The last moving housing of a robot's wrist swings ±130° in a fork and turns the tool in front. Its bend axis and tool axis cross at right angles; all distances are from that point.

- Along the bend axis, far side: a reducer with a 66 mm spigot from 20, a seating face at 33, an 84 mm flange and eight M4 on a 75 circle.
- Near side: a 47 mm bearing, 7 wide, from 18.5, and a 4.5 mm seal outside it.
- Along the tool axis: a 35 mm bearing sleeve seated at 36, with a 52 × 38 mm flange and two M3 on a 44 circle. Ahead of it, a reducer with a 58 mm spigot from 52, seated at 76, with eight M4 on a 68 circle.
- Two mitre gears of 33.4 mm mesh round the crossing, in grease.
- Fork cheeks stand at 31 (near) and 46 (far), with 60 mm swing radius behind. The near cheek ends in a 44 mm radius about the bend axis, and is scalloped for the nose at both ends of its swing.
- A gauge pin in the fork meets the housing's rear at 22 on the far side.
- Load: 51 N m peak about the bend axis.
- 1,500 a year.

The housing is two short barrels that cross. Both reducers and the gears depend on bores that meet at right angles, so it is one casting, bored from both sides and from the nose. At 1,500 a year a permanent mould pays for a piece this small. A single sand core forms the crossing rooms.

The barrel round the bend axis has a radius of 47 mm and lies between −30 and 44, which leaves 1 and 2 mm to the cheeks and 13 mm behind. The far reducer's flange is sunk in it, inside a rim about 3.5 mm thick. The nose has a radius of 39 mm and ends at 76. Its 10 mm wall round the spigot takes the M4 threads. It reaches 8 mm past the near cheek's inner face, so on that side it is cut back to 47.5, which clears the cheek's round end by 3.5 mm.

A 42 mm room holds the gears. Two plug holes on opposite sides serve to fill and drain the grease. A notch 1.8 mm deep in the rear marks the joint's zero for a gauge pin. A356 keeps this moving part light.

The part in CadQuery (millimetres):

```python
"""Swivel housing."""

import math
import cadquery as cq

PITCH = {3: 0.5, 4: 0.7, 8: 1.25}
DRILL_POINT = 140
LEAD_IN = 0.5
SEAT_GRIP = 0.01
FLUSH_PLUG = 8
SEAT_6807 = 47 - SEAT_GRIP
GAP_Y = (-31, 46)
SLEEVE_D, SLEEVE_FROM, SLEEVE_SEAT, SLEEVE_TO, SLEEVE_FLANGE_D, SLEEVE_FLATS = 35, 18.5, 36, 38.5, 52, 38
SWIVEL_R, SWIVEL_Y, NOSE_R, NOSE_LENGTH, GEAR_ROOM_D = 47, (GAP_Y[0] + 1, 44), 39, 76, 42
A5_UNIT = dict(body_r=33, start=20, flange_r=42, flange=(33, 40))
A6_UNIT = dict(body_r=29, start=52, flange=(NOSE_LENGTH, 85))
A5_NOTCH, A5_NOTCH_LENGTH, A5_NOTCH_DEPTH = (0.5 - SWIVEL_R, 22, 0), 10, 1.8


def spin(profile):
    """Revolves a profile of (radius, height) about Z."""
    return cq.Workplane("XZ").polyline(profile).close().revolve(360, (0, 0, 0), (0, 1, 0)).val()


def seat_bore(at, d, depth):
    """A bore with its lead-in, going in from the plane at."""
    profile = [(0, 0), (d / 2 + LEAD_IN, 0), (d / 2, -LEAD_IN), (d / 2, -depth), (0, -depth)]
    return spin(profile).moved(at.location)


def tapped(places, d, reach):
    """Tapped holes at the places, for screws that reach that far in."""
    depth = math.ceil(reach + 1.5 * PITCH[d])
    pilot_r, pilot_depth = round(d - PITCH[d] + 0.01, 1) / 2, depth + 2 * PITCH[d]
    tip = pilot_depth + pilot_r / math.tan(math.radians(DRILL_POINT / 2))
    cutter = spin([(0, 0), (d / 2, 0), (d / 2, -depth), (pilot_r, -depth), (pilot_r, -pilot_depth), (0, -tip)])
    return places.eachpoint(lambda loc: cutter.moved(loc), True)


near, far = SWIVEL_Y

# Nose, with a rounded shoulder
slope = math.atan2(NOSE_R - 33, 63 - 47)
tangent = 20 * math.tan(slope / 2)
nose = (
    cq.Workplane("ZX")
    .moveTo(0, 20)
    .lineTo(33, 20)
    .lineTo(33, 47)
    .lineTo(NOSE_R - tangent * math.sin(slope), 63 - tangent * math.cos(slope))
    .tangentArcPoint((NOSE_R, 63 + tangent), relative=False)
    .lineTo(NOSE_R, NOSE_LENGTH)
    .lineTo(0, NOSE_LENGTH)
    .close()
    .revolve(360, (0, 0, 0), (0, 1, 0))
)
barrel = (
    cq.Workplane("XY")
    .polyline([(0, -50), (SWIVEL_R - 3, -50), (SWIVEL_R, 0), (SWIVEL_R - 1, far), (0, far)])
    .close()
    .revolve(360, (0, 0, 0), (0, 1, 0))
)

# The inside corner between nose and barrel is rounded
swivel = (
    nose.union(barrel)
    .edges("not (%LINE or %CIRCLE)")
    .sort(lambda e: e.Center().y)
    .fillet(3)
)

# Room for the fork's cheek
cheek_room = cq.Workplane("XY").box(105.5, 30, 116, centered=False).translate((-58, near - 30, -58))
swivel = swivel.cut(cheek_room)

# A5 unit, gear room and bearing seat
flange = A5_UNIT["flange"][0]
swivel = (
    swivel
    .cut(cq.Workplane("ZX", origin=(0, flange, 0)).circle(A5_UNIT["flange_r"] + 0.5).extrude(far - flange))
    .cut(seat_bore(cq.Plane.named("ZX", (0, flange, 0)), 2 * A5_UNIT["body_r"], flange - A5_UNIT["start"] + 0.5))
    .cut(cq.Workplane("ZX", origin=(0, near, 0)).circle(GEAR_ROOM_D / 2).extrude(far - near))
    .cut(seat_bore(cq.Plane.named("XZ", (0, near, 0)), SEAT_6807, -near - SLEEVE_FROM))
)

# A6 unit and nose sleeve
sleeve_flange = (
    cq.Workplane("YZ", origin=(SLEEVE_SEAT, 0, 0))
    .slot2D(SLEEVE_FLANGE_D + 1, SLEEVE_FLATS + 1, 90)
    .extrude(A6_UNIT["start"] - SLEEVE_SEAT)
)
swivel = (
    swivel
    .cut(seat_bore(cq.Plane.named("YZ", (NOSE_LENGTH, 0, 0)), 2 * A6_UNIT["body_r"], NOSE_LENGTH - A6_UNIT["start"] + 0.5))
    .cut(sleeve_flange)
    .cut(seat_bore(cq.Plane.named("YZ", (SLEEVE_SEAT, 0, 0)), SLEEVE_D, SLEEVE_SEAT - 10))
)

# Screw holes of the A5 case, the A6 case and the nose sleeve
a5_case = cq.Workplane("ZX", origin=(0, flange, 0)).polarArray(37.5, 22.5, 360, 8)
a6_case = cq.Workplane("YZ", origin=(NOSE_LENGTH, 0, 0)).polarArray(34, 22.5, 360, 8)
sleeve = cq.Workplane("YZ", origin=(SLEEVE_SEAT, 0, 0)).pushPoints([(0, 22), (0, -22)])
swivel = (
    swivel
    .cut(tapped(a5_case, 4, 16 - 7))
    .cut(tapped(a6_case, 4, 16 - 9))
    .cut(tapped(sleeve, 3, 8 - (SLEEVE_TO - SLEEVE_SEAT)))
)

# A notch of 90 degrees with conical ends
x, y, z = A5_NOTCH
width = A5_NOTCH_DEPTH + 1
swivel = swivel.cut(
    cq.Workplane("XZ", origin=A5_NOTCH)
    .polyline([(A5_NOTCH_DEPTH, 0), (-1, width), (-1, -width)])
    .close()
    .extrude(A5_NOTCH_LENGTH / 2, both=True)
)
for way in (1, -1):
    swivel = swivel.cut(
        cq.Workplane("XZ", origin=(x, y + way * A5_NOTCH_LENGTH / 2, z))
        .polyline([(A5_NOTCH_DEPTH, 0), (-1, width), (-1, 0)])
        .close()
        .revolve(180, (0, 0, 0), (-way, 0, 0))
    )

# The thread of each flush plug, which lies a little under the surface, and the passage behind it
above = 2
passage_d = round(FLUSH_PLUG - PITCH[FLUSH_PLUG] + 0.01, 1)
for way in (1, -1):
    seat = cq.Workplane("XY", origin=(0, 2, way * (SWIVEL_R - 1 + above)))
    swivel = (
        swivel
        .cut(seat.circle(FLUSH_PLUG / 2).extrude(-way * (above + FLUSH_PLUG + 2)))
        .cut(seat.circle(passage_d / 2).extrude(-way * (above + 27)))
    )

result = swivel
```
